The far ends of four 6 mm planet pins need support in a robot joint's output stage; the pins stand on a 36 mm circle, every 90°. From the tops of the carrier's four posts, which are the datum and stand midway between the pins on a 43 mm circle, the pins rise 2.9 mm, and the next carrier turns at 3.5 mm. A 51.6 mm bore surrounds the space and a 20 mm sun gear passes through the middle. At peak each pin pushes sideways with about 620 N, which has to reach the posts without slip; each post's top is about 11 mm long and 7.5 mm wide, and can be drilled. It works in grease, has to come off for service and return to exactly the same place, and 1,500 are needed a year.

Four pins at 620 N on an 18 mm radius make 45 N m. Screw friction alone should not carry that, so each post gets a 3 mm dowel beside its M2.5 screw. At 21.5 mm radius each dowel takes about 520 N, or 58 MPa on the 3 mm plate. That suits 7075.

The plate is turned, then drilled and reamed while screwed to its own carrier, so pins and dowels line up and the two stay a pair. Screw and dowel lie 7° either side of each post's middle. On one post they change places, so the plate fits only as it was reamed.

The dowels are a 0.02 mm press in the posts' blind holes only. With the same press in the plate, each would still grip it with roughly 0.6 kN when the screws are out, and there is nothing to draw it off by. So the plate's dowel holes are reamed out from 2.98 to 3.01 mm, with the plate off its carrier, and it slides off while the dowels stay in the posts. An m6 dowel measures 3.002 to 3.008 mm, which leaves 0.002 to 0.008 mm of play: the plate returns to its place within that, and can shift no further at peak before the dowels hold it.

It is 49.8 mm across, 0.9 mm clear of the bore around it, and 3 mm thick, 0.5 mm below the next carrier. The screw heads are sunk for that reason. The pin holes are 6.02 mm and, like the dowel holes, have lead-ins below. The 27 mm bore clears the sun and leaves about 1.5 mm beside the pins.

The model, in CadQuery:

```python
"""Back plate. Four dowels, pressed into the posts and flush with its top, pass its share of the torque to them; it slides off over the dowels. It is screwed on its carrier while the pin and dowel holes of both are reamed, and the two stay a pair."""

import math
import cadquery as cq

LEAD = 0.3  # lead-in chamfer
PRESS = 0.02  # a pressed shaft is so much over its hole
CLEAR = {2: 2.2, 2.5: 2.7, 3: 3.2}
SUNK_HEAD = {2: 4.48, 2.5: 5.6}  # ISO 10642
SINK = 0.1  # a countersunk head lies so far under the face
POST_PCD = 43
POST_SPREAD = 7
BACK_D, BACK_T, BACK_BORE = 49.8, 3, 27
SUN_TEETH = 18
PLANET_TEETH = 18
MODULE_2 = 1
PLANETS_2 = 4
PIN_2 = 6
ORBIT_2 = MODULE_2 * (SUN_TEETH + PLANET_TEETH) / 2
DOWEL_D = 3
DOWEL_SLIP = 0.01  # the plate's dowel holes are so much over the dowels, which stay in the posts when it slides off


def polar(r, angle):
    return r * math.cos(math.radians(angle)), r * math.sin(math.radians(angle))


def circle_of(pcd, count, start=0):
    return [polar(pcd / 2, start + 360 * k / count) for k in range(count)]


PIN_2_AT = circle_of(2 * ORBIT_2, PLANETS_2)
POST_SPREADS = [-POST_SPREAD] + [POST_SPREAD] * (PLANETS_2 - 1)  # on one post screw and dowel change places, so the back plate fits only as it was reamed
POST_SCREW_AT = [polar(POST_PCD / 2, 360 * (k + 0.5) / PLANETS_2 - spread) for k, spread in enumerate(POST_SPREADS)]
POST_DOWEL_AT = [polar(POST_PCD / 2, 360 * (k + 0.5) / PLANETS_2 + spread) for k, spread in enumerate(POST_SPREADS)]


def holes(plate, places, d, over):
    """Through holes, so much over the shaft d, with lead-ins at the bottom; each set is smaller than those before it."""
    return (
        plate.faces(">Z")
        .workplane(origin=(0, 0, BACK_T))
        .pushPoints(places)
        .hole(d + over)
        .faces("<Z")
        .edges(cq.selectors.RadiusNthSelector(0))
        .chamfer(LEAD - over / 2)
    )


def sunk_holes(plate, places, size):
    """Countersunk holes for ISO 10642 screws in the top face."""
    return (
        plate.faces(">Z")
        .workplane(origin=(0, 0, BACK_T))
        .pushPoints(places)
        .cskHole(CLEAR[size], SUNK_HEAD[size] + 2 * SINK, 90)
    )


plate = (
    cq.Workplane("XY")
    .circle(BACK_D / 2)
    .circle(BACK_BORE / 2)
    .extrude(BACK_T)
    .edges("%CIRCLE")
    .chamfer(LEAD)
)
plate = holes(plate, PIN_2_AT, PIN_2, PRESS)
plate = holes(plate, POST_DOWEL_AT, DOWEL_D, DOWEL_SLIP)
plate = sunk_holes(plate, POST_SCREW_AT, 2.5)

result = plate
```
